Under the table of a welding positioner hangs its ring gear, 30.5 mm below the table's underside. Eight pieces on a radius of 220 mm hold that distance and carry the drive from gear to table: 960 a year.

Both gear and table have a seat at each place, 20 mm in diameter and 5 mm deep, with a 0.5 mm chamfer at its mouth. An M12 screw passes up through the gear and the piece into the table, tightened to about 40 kN. The peak table torque is 2,000 N m, in either direction, which puts 1.14 kN on each place. It comes from one pinion, at the gear's pitch radius of 255 mm, whose tooth force of 8.3 kN also pushes the gear sideways: 1.04 kN more at each place, so up to 2.2 kN near the pinion, where the two add up.

The gap is there for a fixed sheet cover, which reaches in from outside to a radius of 240 mm. The pieces circle past its edge and must not touch it.

The screw should clamp and not be sheared, so each spacer has a spigot at both ends that enters the seats. It is turned from C45 bar in one piece.

The body is 30.5 mm long and 32 mm across. That keeps its outermost point at radius 236, 4 mm inside the cover's edge. Its end faces, less their own chamfers and the seats', leave π/4 × (31² − 21²) = 408 mm², so 40 kN presses them with 98 MPa.

The spigots are 19.94 mm in diameter, which leaves 0.06 mm of play in the seats, and 4.5 mm long, so they never touch the bottom of a 5 mm seat and the shoulders alone set the height. With the 13.5 mm bore for the screw their section is 169 mm²; 2.2 kN shears it at 13 MPa. Both ends are alike, so it cannot be fitted wrongly.

The part in CadQuery (millimetres):

```python
"""Ring spacer, upright on its own axis; z = 0 is its lower shoulder, which stands on the gear's top face."""

import cadquery as cq

LEAD_IN = 0.5
M12_CLEAR = 13.5
TABLE_T = 19.5
TABLE_Z = 1000
TABLE_LOW = TABLE_Z - TABLE_T
RING_Z = 910
RING_W = 40
RING_SEAT = 20
RING_SEAT_L = 5
RING_GAP = TABLE_LOW - RING_Z - RING_W

start = 0.5 - RING_SEAT_L
end = RING_GAP + RING_SEAT_L - 0.5

collar = cq.Workplane("XY").circle(32 / 2).extrude(RING_GAP).edges("%CIRCLE").chamfer(LEAD_IN)

result = (
    cq.Workplane("XY", origin=(0, 0, start))
    .circle((RING_SEAT - 0.06) / 2)
    .extrude(end - start)
    .edges("%CIRCLE")
    .chamfer(LEAD_IN)
    .union(collar)
    .faces(">Z")
    .workplane(origin=(0, 0, end))
    .hole(M12_CLEAR)
    .edges(cq.selectors.RadiusNthSelector(0))
    .chamfer(LEAD_IN)
)
```
